Between steps, a sampler's turntable must stand still without a brake. It is indexed by a four-slot Geneva wheel, and this part holds that wheel.

Measured from the camshaft axis, with the drive pin's direction as 0°:

- Camshaft: 7.96 mm. It turns once a minute, in two half turns at 30 rpm.
- A gear on the shaft carries the drive pin at 39.6 mm radius. Its flat underside is free for fixing between 15 and 25 mm radius, away from the pin; the gear is 8 mm thick.
- Wheel axis: 56 mm away. Wheel: brass, 39.6 mm radius, lying from 1 to 7 mm below the gear.
- Wheel recesses: four, each 31.3 mm radius, centred on the camshaft when at rest.
- The wheel must be free while the pin is in a slot, and held for the rest of the turn.
- Holding torque at the wheel: 0.03 N m.
- Yearly need: 150.

The part is a round lock with a bite out of it. Its 62 mm diameter leaves 0.3 mm to the wheel's recesses, enough to slide and little enough to hold the turntable.

The bite lets the wheel's points swing past. It is an arc of 40.6 mm radius about the wheel's axis, 1 mm clear of the wheel. It meets the rim at about 45° on either side of the pin, just where the pin enters and leaves its slot, so lock and drive hand over to each other. At its deepest it leaves 11.4 mm of metal beside the bore.

The load is tiny but the rim rubs every minute, so stainless steel runs against the brass wheel. A thickness of 7 mm reaches from the gear's underside to the wheel's lower face. The 8 mm bore centres the disc on the shaft. Two M4 threads at 20 mm radius, 125° either side of the pin, take screws through the gear. The profile and holes are milled from plate.

The part in FreeCAD (millimetres):

```python
"""Locking disc."""

import math
import FreeCAD as App
import Part
from FreeCAD import Vector

GENEVA_REACH = 56
GENEVA_LOCK = 31


def polar(r, angle):
    return r * math.cos(math.radians(angle)), r * math.sin(math.radians(angle))


def holes(a, b, d, *centres):
    return [Part.makeCylinder(d / 2, b - a, Vector(x, y, a)) for x, y in centres]


GENEVA_R = GENEVA_REACH / math.sqrt(2)

disc = Part.makeCylinder(GENEVA_LOCK, 7)
disc = disc.cut(
    holes(0, 7, 2 * GENEVA_R + 2, (GENEVA_REACH, 0))
    + holes(0, 7, 8, (0, 0))
    + holes(0, 7, 4, polar(20, 125), polar(20, -125))
)

result = disc.removeSplitter()
Part.show(result)
```
